Needed: 1,500 lead screws a year for a syringe pump. Positions are along the axis, from the inner face of the left block, rightward.

- Left bush: bore 4, from -8 to 0.
- A half nut, 11 mm wide, works between 4.5 and 132.5. Its thread is a buttress of 6.35 mm outside diameter and 1.27 mm lead, with a 7° thrust flank and a 45° back. It is pressed on from one side with 13 N and can be disengaged.
- The right block begins at 144.5, with a 9 mm clear bore up to a bush of bore 5, from 155.5 to 163.5.
- Thrust bearing 166 to 170, pulley 170 to 185, shim to 185.5, all of bore 5. The pulley's M3 set screws are at 173. The pocket ends at 192, and a belt must pass the screw's end.

The nut pulls the screw left with up to 285 N; the shim must hand this to the bearing. Torque 200 N mm, 10 rpm, greased, with occasional drips.

The nut pulls leftward and the bearing sits at the right, so the screw works in tension and buckling drops out. I turn it from stainless 303, which cuts cleanly and stands drips.

At the right end a groove, 3.2 mm in diameter, takes a retaining clip behind the shim. The pull makes 285 / 8.04 = 35 MPa there. Beyond it 1.4 mm of shaft backs the clip, and the screw ends at 187.5, leaving 4.5 mm for the belt.

The thread runs from 0.6 to 145.5, past the nut at both ends, into a relief 4.5 mm in diameter and 3 mm long, where the tool runs out below the 4.7 mm root. A shoulder at 155.4 stops 0.1 mm short of the bush and limits end play.

The thread's root is the weakest section, because the half nut also bends it. Its 13 N, midway between the bushes, gives 13 × 155.5 / 4 = 505 N mm; its thrust, 2.8 mm off the axis, adds at most 285 × 2.8 = 798 N mm. On the root's 10.2 mm³ that makes 128 MPa, and with 285 / 17.3 = 16 MPa of tension 144 MPa. Stainless 303 yields at 190 MPa or more, so the root holds.

The journals are 3.97 and 4.97 mm, a running fit in their bushes. A flat, 4 mm long and 0.5 mm deep, seats one set screw at 173.

The part in CadQuery (millimetres):

```python
"""Lead screw, along z. z = 0 is where the thread begins, 0.6 mm right of the left block's inner face (END_X)."""

import math
import cadquery as cq


def tan(degrees):
    return math.tan(math.radians(degrees))


PLAY = 0.03
END_X = -88
HOLDER_X = 56.5
SCREW_D = 6.35
ROOT_D = 4.7
LEAD = 1.27
FLANK = 7
CREST = 0.15
ROOT_W = 0.45
GROOVE_H = (SCREW_D - ROOT_D) / 2
END_PLAY, IDLE_GAP = 0.1, 0.6  # set by the choice of shim; left at the end block
SCREW_X = END_X + IDLE_GAP  # where the thread begins
THREAD_L, RELIEF_D, RELIEF_L = HOLDER_X + 1 - SCREW_X, 4.5, 3
IDLE_D = 4
IDLE_L = 7
JOURNAL_D = 5
BEARING_AT = 11
POCKET_AT = 21.5
THRUST_L = 4
SHIM_T = 0.5
SCREW_GROOVE, SCREW_CLIP_T, SCREW_TAIL = (3.2, 0.65), 0.6, 1.4  # for DIN 6799 3.2, which takes the thrust
FLAT_L, FLAT_DEPTH = 4, 0.5
PULLEY_L = 15
HUB_L = 6
THRUST_X = HOLDER_X + POCKET_AT
PULLEY_X = THRUST_X + THRUST_L
KNEE = (LEAD - CREST - ROOT_W - 2 * GROOVE_H * tan(FLANK)) / (1 - tan(FLANK))  # depth at which the 45 degree flank ends


def groove_walls(depth):
    """Where the steep wall and the other one lie at that depth, from the middle of the groove's foot."""
    steep = ROOT_W / 2 + (GROOVE_H - depth) * tan(FLANK)
    return -steep, steep + max(KNEE - depth, 0) * (1 - tan(FLANK))


def groove_turn(mouth, way):
    """One turn of the groove that opens at that diameter: the screw's (way 1), or the nut's (way -1), which is the same turned about."""
    corners = ((-0.05, 0), (GROOVE_H, 0), (GROOVE_H, 1), (KNEE, 1), (-0.05, 1))
    profile = [(mouth / 2 - way * depth, way * groove_walls(depth)[wall]) for depth, wall in corners]
    helices = [cq.Wire.makeHelix(LEAD, LEAD, r, center=cq.Vector(0, 0, z)).Edges()[0] for r, z in profile]
    walls = [cq.Face.makeRuledSurface(a, b) for a, b in zip(helices, helices[1:] + helices[:1])]
    caps = [
        cq.Face.makeFromWires(cq.Wire.makePolygon([cq.Vector(r, 0, z + rise) for r, z in profile], close=True))
        for rise in (0, LEAD)
    ]
    return cq.Solid.makeSolid(cq.Shell.makeShell(walls + caps))


SHOULDER_AT = HOLDER_X + BEARING_AT - END_PLAY - SCREW_X
GROOVE_AT = PULLEY_X + PULLEY_L + SHIM_T + SCREW_CLIP_T - SCREW_X  # its loaded wall
SCREW_END = GROOVE_AT + SCREW_TAIL
FLAT_AT = PULLEY_X + HUB_L / 2 - SCREW_X

turn = groove_turn(SCREW_D, 1)
turns = (
    cq.Workplane()
    .pushPoints([(0, 0, k * LEAD) for k in range(-2, int(THREAD_L / LEAD) + 2)])
    .eachpoint(lambda loc: turn.moved(loc))
)
thread = cq.Workplane().circle(SCREW_D / 2).extrude(THREAD_L).cut(turns, clean=False, tol=1e-5)

idle_end = (
    cq.Workplane(origin=(0, 0, -IDLE_L))
    .circle((IDLE_D - PLAY) / 2)
    .extrude(IDLE_L)
    .faces("<Z")
    .chamfer(0.4)
)

journal, groove = JOURNAL_D - PLAY, GROOVE_AT - SCREW_GROOVE[1]
drive_end = cq.Workplane(origin=(0, 0, THREAD_L)).circle(RELIEF_D / 2).extrude(RELIEF_L)
for d, start, end in ((SCREW_D, THREAD_L + RELIEF_L, SHOULDER_AT), (journal, SHOULDER_AT, groove),
                      (SCREW_GROOVE[0], groove, GROOVE_AT), (journal, GROOVE_AT, SCREW_END)):
    drive_end = drive_end.union(cq.Workplane(origin=(0, 0, start)).circle(d / 2).extrude(end - start))
drive_end = drive_end.faces(">Z").chamfer(0.4)
drive_end = drive_end.cut(  # the set screw's seat
    cq.Workplane(origin=(JOURNAL_D / 2 - FLAT_DEPTH, 0, FLAT_AT))
    .box(1, JOURNAL_D, FLAT_L, centered=(False, True, True))
)

result = thread.union(idle_end, clean=False).union(drive_end, clean=False)
```
